Between a fixed plate and a sliding armature, this part turns with a motor shaft and is clamped to hold it. Heights run from the fixed plate's face towards the armature, whose face is at 4.3 mm when clamped.

The springs press with 217 N. We want at least 3 N m with some reserve; count on a friction coefficient of 0.4. Three spacers leave a clear circle of 46 mm. The fixed plate is 3 mm thick, lies on the motor and has a 30 mm bore.

The drive is a steel hexagon, 16 mm across flats with 1 mm corner radii, from −2.5 to 3.5 mm. The part must float along it, and is pushed over it unseen at assembly. A 15 mm nut head in the armature ends level with the armature's face and must not rub. We need 30,000 a year.

Torque comes from radius, so the rubbing ring goes as far out as the spacers allow: 44.5 mm outside, 0.75 mm clear of them, and 38 mm inside. Two faces at a mean radius of 20.7 mm give 2 × 0.4 × 217 × 0.0207 = 3.6 N m. Pressure is 217/421 = 0.5 MPa.

Inside the ring both faces are recessed 0.4 mm. Only the ring rubs, and the nut's head stays clear.

A fibre-filled phenolic friction compound is hot pressed to shape, then both faces are cut parallel to 4.3 mm.

The hexagon is 16.3 mm across, so the disc floats. A 25 mm boss carries it 2 mm into the plate's bore, for a total length of 5.9 mm, and stops 1 mm short of the motor. The boss tapers for the mould, and the hexagon's mouth widens over 0.5 mm to find the hub.

The model, in FreeCAD:

```python
"""Friction disc."""

import math

import FreeCAD as App
import Part
from FreeCAD import Vector

SPACER_L = 8
ARMATURE_T, AIR_GAP = 3.5, 0.2
DISC_D, DISC_T = 44.5, SPACER_L - ARMATURE_T - AIR_GAP
LINING_ID, DISC_RECESS = 38, 0.4
BOSS_D, BOSS_L, BOSS_TAPER = 25, 2, 0.4  # carries the hexagon on into the flange's bore
HEX_AF, HEX_R, HEX_PLAY = 16, 1, 0.3
DISC_LEAD_IN = 0.5

hex_r = (HEX_AF + HEX_PLAY) / 2 / math.cos(math.pi / 6)
corners = [
    Vector(
        hex_r * math.cos(i * math.pi / 3),
        hex_r * math.sin(i * math.pi / 3),
        -DISC_T,
    )
    for i in range(6)
]
bore = Part.Face(Part.makePolygon(corners + corners[:1])).extrude(Vector(0, 0, 2 * DISC_T))
bore = bore.makeFillet(HEX_R, [e for e in bore.Edges if e.BoundBox.ZLength > DISC_T])

profile = [
    Vector(x, 0, z)
    for x, z in [
        (0, -BOSS_L),
        (BOSS_D / 2 - BOSS_TAPER, -BOSS_L),
        (BOSS_D / 2, DISC_RECESS),
        (LINING_ID / 2 - DISC_RECESS, DISC_RECESS),
        (LINING_ID / 2, 0),
        (DISC_D / 2, 0),
        (DISC_D / 2, DISC_T),
        (LINING_ID / 2, DISC_T),
        (LINING_ID / 2 - DISC_RECESS, DISC_T - DISC_RECESS),
        (0, DISC_T - DISC_RECESS),
    ]
]
disc = Part.Face(Part.makePolygon(profile + profile[:1])).revolve(
    Vector(0, 0, 0), Vector(0, 0, 1), 360
)
disc = disc.cut(bore)

bottom = min(disc.Faces, key=lambda f: f.CenterOfMass.z)
disc = disc.makeChamfer(
    DISC_LEAD_IN, [e for e in bottom.Edges if isinstance(e.Curve, Part.Line)]
)

result = disc
Part.show(result)
```
